In a pallet dispenser, a lifting frame runs between two upright mast sides and holds up to fifteen pallets, 3.7 kN, on forks. The stack's centre is 720 mm in front of the line on which the frame hangs, so the frame tries to tip forward. Each mast side needs a guide for two rollers.

The rollers are 50 mm in diameter and 24 mm wide, one 400 mm above the other. The inner ends of their studs' shoulders are 34 mm from the mast's wall, and each roller begins 1.5 mm from its shoulder, toward the wall. From the foot of the mast side, which is 1,127 mm high, roller centres travel between 110 and 910 mm. The rollers must be able to enter from the top. Fore-and-aft rattle should stay under 1 mm. The dispenser works all day; 24 guides a year.

Tipping decides the load: 3.7 kN × 720 mm ÷ 400 mm, shared by two sides, is 3.3 kN on each roller. The upper roller presses forward and the lower one back, so the guide needs two facing walls.

A channel of 63.5 × 31.75 mm with 6.35 mm walls has 50.8 mm between its flanges. That leaves 0.8 mm of play round a 50 mm roller, but not in rolled channel. Rolled channel this small may be 1.5 mm over or under its height, enough to jam the roller or let it rattle, and its inner corners are rounded where the model's are square. A corner of 5 mm radius stands out 1 mm from each flange at 2 mm off the back; that leaves 48.8 mm there, and the roller's edge would ride on the corner. So the channel is milled from S235 flat bar of 63.5 × 31.75 mm, with square inner corners and 50.6 to 50.9 mm between the flanges, which gives 0.6 to 0.9 mm of play. The flanges cover 23 of the roller's 24 mm, and the roller's face stays 2 mm off the back.

The flange is the weak point. With 3.3 kN acting 14 mm from its root and some 50 mm of length sharing it, the stress is about 140 MPa, acceptable for S235.

The channel is sawn to 1,100 mm. That covers the full travel with length to spare, and both ends stay open, so the rollers enter from above.

The model, in CadQuery:

```python
"""Mast track. Its mid-length is at z = 0, 570 mm above the foot of the mast side; its back, at y = 0, lies on the mast's wall."""

import cadquery as cq

TRACK = (63.5, 31.75, 6.35)
COLUMN_TOP = 1040
MAST_TOP = 2180


def channel(w, h, wall):
    """Its back lies on the x axis, and its flanges point to +y."""
    return cq.Workplane("XY").polyline([(-w / 2, 0), (w / 2, 0), (w / 2, h), (w / 2 - wall, h), (w / 2 - wall, wall), (wall - w / 2, wall), (wall - w / 2, h), (-w / 2, h)]).close()


result = channel(*TRACK).extrude((MAST_TOP - COLUMN_TOP - 40) / 2, both=True)
```
